- Closes the right side of a wall breaker's case for good, and keeps the parts inside in place.
- Pairs (y,z) run back and up from the centre of the visible face. Depths run inward from the rim that the lid lies on. All in mm.
- Rim: 44.6 high from y=11.7 to 43.8, and 41.2 high forward to y=2.2. Outside it, 2.3 is free. The rim's opening is 42.6 high from y=12.7 to 42.8, and 39.2 high forward to y=3.
- Pivot pin, 2 across, at (20,10): ends 11.6 deep and loads its seat with about 7 N. A 4 mm journal turns round it from 12.55 deep; a contact arm lies at 15.6.
- Rivets, 2 mm, at (4.9,±17.8), (31,-19.4), (27.5,19.4); heads 3.5 across, 1.2 high.
- To hold down: toroid cup, 14 across at (35.5,0), 6.65 deep; shroud at (22,-18) and (23.5,-2.2), 10.95 deep.
- Circuit board's edge: y=7.6 to 8.6, 0.1 deep.
- Load terminals need stops: tongues at y=33.25, cages at z=±7.1.
- Yearly need: 100,000.

Besides closing the case, the lid has to reach deep inside to a pin and several loose parts. Moulded posts and ribs do that without extra pieces. It is PA6 V0, an insulator that resists flame.

The plate is 2 mm thick. That sinks the 1.2 mm rivet heads flush and leaves 0.8 mm under them.

The pin's post is 6.5 mm across at its root and hollow from outside, which keeps its wall near 1.35 mm instead of a solid lump that would sink. With 7 N at 12 mm, it sees 84 N mm / 24 mm³ = 3.5 MPa. Its end is bored to 4.3 mm, so the journal turns freely inside.

Two 2.4 mm posts stop 0.05 mm above the shroud, and ribs stop 0.1 mm above the toroid cup. The ribs also stop the terminals' tongues and cages. Two low ribs form a 1.2 mm slot for the board's edge, and 1 mm lips locate the lid inside the rim.

CAD program (FreeCAD, mm):

```python
"""Lid. X is the brief's y and Y its z. Z runs outward from the middle of the face: the rim lies at Z=20.2, and a depth d at Z=20.2-d."""

import math

import FreeCAD as App
import Part
from FreeCAD import Vector

DRAFT = 0.5
FACE_T = 2
SIDE = 22.2
SEAM = -0.5
RIM = 20.2
STEP, BACK, NOSE, HALF, WALL = 11.5, 44, 20.8, 22.5, 1.4
RIVETS = [(4.9, -17.8), (4.9, 17.8), (31, -19.4), (27.5, 19.4)]
RIVET_GRIP = 42
PIN_SEAT = 2.05
PIN_FOOT = -21.4
ARC_ROOF = 1.2
MAIN = (20, 10)
NEUTRAL_WEB = 3.25
JOURNAL = 4
JOURNAL_L = 4.4
ARM_T = 1.2
ARM_OFF = 0.75
TONGUE_Z = 11.9
TONGUE = [(42.3, -TONGUE_Z), (33.75, -TONGUE_Z), (33.75, -4.7), (40, -4.7)]
CAGE_W = 7
CAGE_L = 6
CAGE_Y = 39.3
CAGE_Z = 7.1
NEUTRAL_IN = 4.4
TOROID_X = 7.9
CUP_H = 5.65
BOARD_Y = 7.6
BOARD_T = 1
NEUTRAL_X = NEUTRAL_WEB + ARM_OFF
SHROUD_X = NEUTRAL_IN + CAGE_W / 2 + 0.15


def narrowing(root, tip):
    return abs(tip - root) * math.tan(math.radians(DRAFT))


def rectangle(x0, x1, y0, y1, radius=0):
    return [(x0, y0, radius), (x1, y0, radius), (x1, y1, radius), (x0, y1, radius)]


def section(corners, z, inset):
    """Wire at the height z through square corners (x, y, radius), counterclockwise, moved in by inset."""
    points = [Vector(x, y, z) for x, y, r in corners]
    path = []
    for i, p in enumerate(points):
        u = (p - points[i - 1]).normalize()
        v = (points[(i + 1) % len(points)] - p).normalize()
        turn = 1 if u.cross(v).z > 0 else -1  # -1 at an inner corner
        radius = corners[i][2]
        if radius:
            radius -= turn * inset
        p = p + (v - u) * (turn * inset)
        middle = p + (v - u) * (radius * (1 - math.sqrt(0.5)))
        path.append((p - u * radius, middle, p + v * radius, radius))
    edges = []
    for i, (start, middle, end, radius) in enumerate(path):
        edges.append(Part.LineSegment(path[i - 1][2], start).toShape())
        if radius:
            edges.append(Part.Arc(start, middle, end).toShape())
    return Part.Wire(edges)


def drafted(corners, root, tip):
    """Extrudes an outline from the height root to the height tip, narrowing on the way."""
    return Part.makeLoft([section(corners, root, 0), section(corners, tip, narrowing(root, tip))], True, True)


def rib(x0, x1, y0, y1, root, tip):
    return drafted(rectangle(*sorted((x0, x1)), *sorted((y0, y1))), root, tip)


def post(at, d, root, tip):
    way = Vector(0, 0, 1 if tip > root else -1)
    return Part.makeCone(d / 2, d / 2 - narrowing(root, tip), abs(tip - root), Vector(*at, root), way)


def block(x0, x1, y0, y1, z0, z1):
    corner = Vector(min(x0, x1), min(y0, y1), min(z0, z1))
    return Part.makeBox(abs(x1 - x0), abs(y1 - y0), abs(z1 - z0), corner)


def rod(at, d, z0, z1):
    return Part.makeCylinder(d / 2, abs(z1 - z0), Vector(*at, min(z0, z1)))


def case_outline(root, tip):
    nose = drafted(rectangle(FACE_T, STEP + 4, -NOSE, NOSE, 0.6), root, tip)
    body = drafted(rectangle(STEP, BACK, -HALF, HALF, 1.2), root, tip)
    return nose.fuse(body).removeSplitter()


def rivet_holes(root, tip):
    holes = []
    for at in RIVETS:
        holes.append(post(at, 2.45, root, tip))
        holes.append(rod(at, 3.7, RIVET_GRIP / 2, SIDE))
    return holes


def cage_wall(way, root, tip, end):
    """The stop of the open cage, and the stop of the wire, on which the tongue rests."""
    y0, y1, z0, z1, z2 = CAGE_Y - CAGE_L / 2 - 1.3, CAGE_Y - CAGE_L / 2 - 0.1, CAGE_Z - 1.75, CAGE_Z - 0.05, TONGUE_Z - 0.55
    # the inner corner is all but sharp at the root and grows rounder with the draft
    corners = [(y0, z0, 0), (end, z0, 0), (end, z1, 0), (y1, z1, 0.01), (y1, z2, 0), (y0, z2, 0)]
    return drafted([(y, way * z, r) for y, z, r in corners][::way], root, tip)


def tongue_stop(way, root, tip):
    return rib(TONGUE[1][0] - 1.85, TONGUE[1][0] - 0.65, way * 6, way * 10, root, tip)


lid = case_outline(SEAM, SIDE)
lid = lid.cut(block(0, BACK + 2, -HALF - 2, HALF + 2, SEAM - 2, RIM))
lid = lid.fuse(post(MAIN, 6.5, RIM, NEUTRAL_X + ARM_T / 2 + 0.15)).removeSplitter()
lid = lid.cut(rod(MAIN, JOURNAL + 0.3, 0, NEUTRAL_WEB + JOURNAL_L + 0.15))
lid = lid.cut(rod(MAIN, PIN_SEAT, 0, PIN_FOOT + 30.1))
lid = lid.cut(post(MAIN, 3.8, SIDE, 10))

details = []
for way in (-1, 1):
    details.append(cage_wall(way, RIM, TOROID_X + CUP_H + 0.1, BACK - WALL))
    details.append(tongue_stop(way, RIM, TOROID_X + CUP_H + 0.1))
    details.append(block(STEP + 2, 24.5, way * (HALF - 2.5), way * (HALF - 1.3), RIM, RIM - 1))  # lips inside the rim
for place in ((22, -18), (23.5, -2.2)):  # posts that hold the shroud down
    details.append(post(place, 2.4, RIM, SHROUD_X + ARC_ROOF + 0.05))
for y in (BOARD_Y - 1.35, BOARD_Y + BOARD_T + 0.05):  # slot for the board's edge
    details.append(block(y, y + 1.2, -7.5, 7.5, RIM, RIM - 0.8))
lid = lid.multiFuse(details).removeSplitter()

for hole in rivet_holes(RIM, SIDE):
    lid = lid.cut(hole)

result = lid.removeSplitter()
Part.show(result)
```
